This is the outer body of a robot mower's deck, 3,000 a year, in sun, rain and flying grass. With x from the robot's rear, y from its middle and z from the ground, it stands on a rim with its top at z 112, on M5 screws from below at (800, 301), (930, 301), (1070, 301), (1222, 60) and (704, 264), mirrored, and carries a hood at z 270 on 4.2 mm screws at (772, 208) and (1106, 60) from below and (946, 190) from above, mirrored. A height drive rises through it to z 368 between x 799 and 980, a neck 202 mm wide enters from the rear between the cheeks of a bracket that measures 232 mm over its studs, the deck's pan lies inside with its top at z 150 and its upright rear face at x 694 across y ±225, hands reach lifting handles at y ±264, x 796 to 1023, under z 221, trims have 15 mm screw wells at (809, ±277) and (1010, ±277), and lamps and two cameras sit behind a front panel, the cameras at x 1186, z 243; the rim is 617 mm wide and ends at x 1234.

A body of about 560 x 630 x 164 mm with bosses, a ledge and openings on four sides would need much trimming if it were thermoformed. At 3,000 a year an injection mould pays. ASA stands the sun, and the wall is 3.5 mm for a skin of this size.

The walls lean inward as they rise, so the shell draws upward. Three slides form the windows: one of 184 x 43 mm on each side for the hands, and one of 316 x 37 mm in front for the lamps. A further opening in the sloping front serves the cameras.

Ten bosses stand on the rim and take M5 heat-set inserts, because the shell comes off for service and threads cut in plastic wear. At z 270 a ledge surrounds a large mouth for the height drive and carries the hood's six screws. The holes for the trims' wells are 17 mm, which leaves about 0.8 mm all round, since the wells widen upward from 15 mm at their foot. The rear is cut out for the neck, its bracket and the pan. Below z 153 this opening is 353 to 357 mm wide, which keeps the shell nearly 3 mm from the pan's rear face. If it were 1.5 mm narrower on each side, the shell would come within about 0.1 mm of that face at z 142, which is less than a moulding of this size scatters, so the two could touch.

CAD program (build123d, mm):

```python
"""Deck shell."""

from functools import cache
from math import acos, radians, sin, tan
from build123d import *

PILOT = 3.4  # cored hole for a 4.2 thread-forming screw
INSERT_HOLE = 6.04  # the same for an M5 heat-set insert
CLEAR = {3: 3.4, 4: 4.5, 5: 5.5, 6: 6.6, 8: 9}  # clearance holes
PAN_Z = 150
RIM_Z, RIM_T = 106, 6  # underside of the deck's rim


def side_plane(y):
    """Sketch plane with x and z as its axes; it extrudes toward -Y."""
    return Plane.XZ.offset(-y)


def end_plane(x):
    """Sketch plane with y and z as its axes; it extrudes toward +X."""
    return Plane.YZ.offset(x)


def level(z):
    return Plane.XY.offset(z)


def both_sides(half, across=1):
    """A closed outline from the corners of one half, mirrored in its first (0) or second (1) coordinate."""
    other = [tuple(-v if k == across else v for k, v in enumerate(p)) for p in reversed(half) if p[across]]
    return [*half, *other]


def pairs(places):
    """Each (x, y) with its twin on the other side."""
    return [(x, s * y) for x, y in places for s in (1, -1)]


def oblong(u0, u1, v0, v1, radius=0):
    return [(u0, v0, radius), (u1, v0, radius), (u1, v1, radius), (u0, v1, radius)]


def inset(corners, by):
    """The outline of (u, v, radius) corners moved inward, by one distance or by one for each side."""
    n = len(corners)
    by = by if isinstance(by, (list, tuple)) else [by] * n
    turn = 1 if sum(a[0] * b[1] - b[0] * a[1] for a, b in zip(corners, [*corners[1:], corners[0]])) > 0 else -1
    moved = []
    for k, p in enumerate(corners):
        here = Vector(*p[:2])
        a, b = (here - Vector(*corners[k - 1][:2])).normalized(), (Vector(*corners[(k + 1) % n][:2]) - here).normalized()
        bend = a.cross(b).Z * turn
        shift = (b * by[k - 1] - a * by[k]) / bend if abs(bend) > 1e-6 else Vector(-a.Y, a.X) * turn * by[k]
        radius = p[2] if len(p) > 2 else 0
        moved.append((here.X + shift.X, here.Y + shift.Y, radius and max(radius - min(by[k - 1], by[k], key=abs) * (1 if bend > 0 else -1), 0.5)))
    return moved


def ring(corners, height=0, plane=Plane.XY):
    """The edges of a closed outline through (u, v, radius) corners, at a height over the plane that may depend on u and v."""
    spots = [plane.from_local_coords((p[0], p[1], height(*p[:2]) if callable(height) else height)) for p in corners]
    turns = []
    for k, (p, here) in enumerate(zip(corners, spots)):
        if len(p) < 3 or not p[2]:
            turns.append((here, None, here))
            continue
        a, b = (spots[k - 1] - here).normalized(), (spots[(k + 1) % len(spots)] - here).normalized()
        half = acos(a.dot(b)) / 2
        turns.append((here + a * p[2] / tan(half), here + (a + b).normalized() * p[2] * (1 / sin(half) - 1), here + b * p[2] / tan(half)))
    edges = []
    for (start, middle, end), after in zip(turns, [*turns[1:], turns[0]]):
        if middle is not None:
            edges.append(Edge.make_three_point_arc(start, middle, end))
        if (after[0] - end).length > 1e-4:
            edges.append(Edge.make_line(end, after[0]))
    return edges


def prism(corners, plane, depth, draft=0):
    """An outline extruded from a plane; with draft it narrows on its way."""
    if not draft:
        return Solid.extrude(Face(Wire(ring(corners, 0, plane))), plane.z_dir * depth)
    return stack([ring(corners, 0, plane), ring(inset(corners, abs(depth) * tan(radians(draft))), depth, plane)])


def stack(rings, blends=None):
    """A ruled loft through rings; blends gives the radius with which the crease at a ring is rounded."""
    faces = [Face(Wire(rings[0])), Face(Wire(rings[-1]))]
    for lower, upper in zip(rings, rings[1:]):
        for a, b in zip(lower, upper, strict=True):
            p, q, r, s = a @ 0, a @ 1, b @ 1, b @ 0
            flat = a.geom_type == GeomType.LINE and abs((q - p).cross(s - p).normalized().dot(r - p)) < 1e-7
            faces.append(Face(Wire.make_polygon([p, q, r, s])) if flat else Face.make_surface_from_curves(a, b))
    solid = Solid(Shell(faces))
    for k, radius in (blends or {}).items():
        solid = solid.fillet(radius, [e for e in solid.edges() if Wire(rings[k]).distance_to(e @ 0.5) < 0.01])
    return solid


def block(x0, x1, y0, y1, z0, z1):
    return Solid.make_box(abs(x1 - x0), abs(y1 - y0), abs(z1 - z0), Plane((min(x0, x1), min(y0, y1), min(z0, z1))))


Z = Vector(0, 0, 1)


def rod(d, start, way, length, draft=0):
    """A cylinder from a point along a direction; with draft it narrows on its way."""
    plane = Plane(start, z_dir=way)
    if draft:
        return Solid.make_cone(d / 2, d / 2 - length * tan(radians(draft)), length, plane)
    return Solid.make_cylinder(d / 2, length, plane)


def join(*solids):
    add(list(solids))


def cut(*solids):
    add(list(solids), mode=Mode.SUBTRACT, clean=False)


def keep(solid):
    add(solid, mode=Mode.INTERSECT, clean=False)


def screw_boss(x, y, foot, inside, hole=PILOT):
    """A cored boss that hangs under a shell, down to the height foot; inside is the body that clips it."""
    return (rod(hole + 4.2, (x, y, foot), Z, 75, -0.6) - rod(hole, (x, y, foot), Z, 75, 0.55)) & inside


SKIRT_Z, LEDGE_Z, SHELL_WALL = RIM_Z, 270, 3.5
SHELL_COURSES = [((680, 315, 89), (1241, 315, 131), 80, 80, 1, 0),
                 ((682, 313, 88), (1238, 313, 129), 133, 128, 1, 0.3),
                 ((683, 312, 87), (1237, 312, 128), 134, 129, 1, 0.3),
                 ((684, 311, 86), (1236, 311, 127), 158, 146, 1, 0.45),
                 ((701, 295, 64), (1203, 295, 104), 169, 161, 0.8, 0.9),
                 ((704, 291, 60), (1194, 291, 100), 251, 223, 1, 0.65),
                 ((722, 245, 60), (1130, 184, 72), LEDGE_Z, LEDGE_Z, 0.3, 1)]
SHELL_NOTCH = [(660, 188, 0), (728, 152, 6)]
SHELL_MOUTH = [(700, 118, 0), (790, 118, 0), (790, 186, 25), (1085, 142, 40)]
SHELL_CREASE = [(766, 283), (784, 249), (1014, 215), (1066, 278), (1072, 278), (1016, 210), (781, 245), (760, 283)]
CORNER_CREASE = [(748, 287), (768, 252), (800, 240), (799, 237), (765, 249), (744, 287)]
SHELL_SCREWS = pairs([(800, 301), (930, 301), (1070, 301), (1222, 60), (704, 264)])
HANDLE_WINDOW = oblong(822, 1006, 171, 214, 3)
TRIM_SCREWS, LIFTER_Z = [(809, 277), (1010, 277)], 226
FASCIA_WINDOW = oblong(-158, 158, 177, 214, 5)
DECK_HOOD_WELLS, DECK_HOOD_BOSSES = pairs([(946, 190)]), pairs([(772, 208), (1106, 60)])


def sloped(courses, t, blends):
    """A body through courses, each a rounded trapezium on a plane that may fall toward the front."""
    rings = []
    for rear, front, rear_z, front_z, *wall in courses:
        inward, down = wall or (1, 1)
        rings.append(ring(inset(both_sides([rear, front]), inward * t), lambda x, y: rear_z + (front_z - rear_z) * (x - rear[0]) / (front[0] - rear[0]) - down * t))
    return stack(rings, blends)


@cache
def shell_skin(t):
    return sloped(SHELL_COURSES, t, {3: 6 - t, 5: 8 - t})


@cache
def shell_body(t):
    with BuildPart() as body:
        add(shell_skin(t))
        cut(prism(inset(both_sides(SHELL_NOTCH), -t), level(70), 210, -1))
    return body.part


@cache
def shell_span():
    with BuildPart() as span:
        add(block(630, 1290, -365, 365, SKIRT_Z, 320))
        cut(prism(both_sides([(178.5, 100), (176.5, PAN_Z + 3), (121, PAN_Z + 3), (118.5, LEDGE_Z + 2)], 0), end_plane(620), 125))  # pan and neck pass here, the pan with nearly 3 mm
    return span.part


def shell_mouth():
    return prism(both_sides(SHELL_MOUTH), level(LEDGE_Z), -5, -2)


def shell_windows():
    """Left, right and front window, each as far as its slide reaches."""
    return [prism(HANDLE_WINDOW, side_plane(284), -81, -1), prism(HANDLE_WINDOW, side_plane(-284), 81, -1), prism(FASCIA_WINDOW, end_plane(1178), 112, -1)]


with BuildPart() as shell:
    add(shell_body(0))
    cut(shell_body(SHELL_WALL))
    keep(shell_span())
    foot = RIM_Z + RIM_T
    join(*[screw_boss(x, y, foot, shell_skin(1.5), INSERT_HOLE) for x, y in SHELL_SCREWS])
    join(*[rod(PILOT + 4.2, (x, y, LEDGE_Z - 1), -Z, 12, 1) for x, y in DECK_HOOD_WELLS])
    creases = [prism(line, level(228), 48) - shell_skin(1) for line in (SHELL_CREASE, CORNER_CREASE)]
    cut(shell_mouth(), *shell_windows(), *creases, *[crease.mirror(Plane.XZ) for crease in creases],
        prism(oblong(1145, 1187, -50, 50, 4), level(218), 50))  # the last is for the cameras
    cut(*[rod(17, (x, y, LIFTER_Z), Z, 40) for x, y in pairs(TRIM_SCREWS)],
        *[rod(CLEAR[4], (x, y, LEDGE_Z), -Z, 5) for x, y in DECK_HOOD_BOSSES],
        *[rod(PILOT, (x, y, LEDGE_Z), -Z, 14) for x, y in DECK_HOOD_WELLS])

result = shell.part
```
